This outer sleeve lets a cutting torch slide in its holder, and covers gas tubes brazed between two 26.9 mm plugs. Positions count down from the flange on the upper plug. Spanner flats on the lower plug begin at 99 mm and must stay free. The upper plug ends at 10 mm, and the lower one begins at 64 mm. The plugs have M3 threads at 5 and 74 mm, for a rack 9 mm wide whose back lies 15.3 mm from the axis. The holder has a 32 mm bore and is 28 mm long; its top travels from 0 to 80 mm. At its middle, 130° clockwise from the rack as seen from above, a 4 mm screw reaches to 14.8 mm from the axis and must end the travel at 80 mm. The sleeve goes on after brazing. Leaked gas must escape. It gets warm, and 1,000 are needed a year.

The sleeve carries no gas, so it only has to slide well and slip over the finished inside. It is 99 mm long, 31.95 mm outside for the holder and 27 mm inside, which leaves a wall of almost 2.5 mm. Free-cutting brass turns cleanly and slides in the holder without rusting.

A flat at 15.3 mm seats the rack, and its two screws pass through 3.4 mm holes into the plugs, so they hold the sleeve too.

A closed keyway, 5 mm wide, takes the stop screw. Its floor is 14.3 mm from the axis, 0.5 mm clear of the screw, and leaves 0.8 mm of wall. The lower end meets the screw at 80 mm of travel; the upper end stays 1.5 mm clear, because the flange stops the torch there.

Two 2.5 mm vents lie in the keyway, 44 mm apart. The holder is 28 mm long, so it can never cover both.

CAD program (build123d, mm):

```python
"""Torch barrel. A vented sleeve that carries no gas: it slides over the brazed and tested inside, and the rack's screws hold it."""

import math
from build123d import *

CLEAR = {3: 3.4, 5: 5.5, 6: 6.6, 8: 9, 10: 11, 16: 17}
RUN = 0.05  # a running or sliding fit, taken off the shaft
EDGE = 0.5  # lead-in chamfer
BAR_Z = 40
TORCH_Z = -22
EYE_RISE = 52
HOLDER_Z = BAR_Z + EYE_RISE
TORCH_D, BARREL_FROM, BARREL_TO = 32, 45, 144  # heights from the tip
BARREL_BORE, BARREL_FLAT = 27, 15.3
TORCH_DOWN, TORCH_UP = 16, 64
TORCH_STOP_ANGLE, TORCH_STOP_SCREW, TORCH_STOP_BOSS = 140, (4, 8), (9, 22.8)  # a screw in the barrel's closed keyway keeps the torch in its holder
BARREL_KEYWAY_W, BARREL_KEYWAY_FLOOR, VENT_D, VENTS = 5, 14.3, 2.5, (85, 129)  # a leak inside the barrel comes out at the vents
RACK_SCREWS = (70, 139)
RACK_SCREW = 3


def half_section(*corners):
    """Half of a turned piece about Z, from corners (diameter, z); a third number chamfers that corner."""
    with BuildSketch(Plane.XZ) as half:
        Polygon(*[(c[0] / 2, c[1]) for c in corners], align=None)
        for c in corners:
            if len(c) > 2:
                chamfer(half.vertices().sort_by_distance((c[0] / 2, c[1], 0))[0], c[2])
    return half.sketch


def point(d):
    """Length of a 118 degree drill's point."""
    return d / 2 / math.tan(math.radians(59))


class Drilled(BasePartObject):
    """A hole from z = 0 down, with its drill's point or a flat floor, and a lead-in at its mouth."""

    def __init__(self, d, depth, flat=False, lead=0.0):
        mouth = [(d + 2 * lead, 0), (d, -lead)] if lead else [(d, 0)]
        outline = [(0, 0), *mouth, (d, -depth), (0, -depth - (0 if flat else point(d)))]
        face = Face(Wire.make_polygon([(a / 2, 0, z) for a, z in outline]))
        super().__init__(Solid.revolve(face, 360, Axis.Z), mode=Mode.SUBTRACT)


def on(origin, normal, x_dir=None):
    return Locations(Plane(origin=origin, x_dir=x_dir, z_dir=normal))


def polar(r, angle, z=0.0):
    return Vector(r * math.cos(math.radians(angle)), r * math.sin(math.radians(angle)), z)


def ring(outside, bore, length, lead=0.3):
    with BuildPart() as piece:
        revolve(half_section((bore, 0, lead), (outside, 0, lead), (outside, length, lead), (bore, length, lead)), Axis.Z)
    return piece.part


TORCH_STOP = Plane(polar(TORCH_STOP_BOSS[1], TORCH_STOP_ANGLE), (0, 0, 1), polar(1, TORCH_STOP_ANGLE))
BARREL_KEYWAY = (HOLDER_Z - TORCH_Z - TORCH_UP + (BARREL_KEYWAY_W - TORCH_STOP_SCREW[0]) / 2, HOLDER_Z - TORCH_Z + TORCH_DOWN + 1)  # its lower end stops the feed

floor = Plane(polar(BARREL_KEYWAY_FLOOR, TORCH_STOP_ANGLE), TORCH_STOP.x_dir, TORCH_STOP.z_dir)
with BuildPart() as barrel:
    with Locations((0, 0, BARREL_FROM)):
        add(ring(TORCH_D - RUN, BARREL_BORE, BARREL_TO - BARREL_FROM, EDGE))
    with Locations((0, -BARREL_FLAT, 0)):
        Box(TORCH_D, TORCH_D, 2 * BARREL_TO, align=(Align.CENTER, Align.MAX, Align.MIN), mode=Mode.SUBTRACT)  # seat of the rack
    for z in RACK_SCREWS:
        with on((0, -BARREL_FLAT, z), (0, -1, 0)):
            Drilled(CLEAR[RACK_SCREW], 5, flat=True)
    with BuildSketch(floor):
        with Locations((sum(BARREL_KEYWAY) / 2, 0)):
            SlotCenterToCenter(BARREL_KEYWAY[1] - BARREL_KEYWAY[0], BARREL_KEYWAY_W)
    extrude(amount=TORCH_D, mode=Mode.SUBTRACT)
    with Locations(floor):
        with Locations(*[(z, 0) for z in VENTS]):
            Drilled(VENT_D, 5, flat=True)

result = barrel.part
```
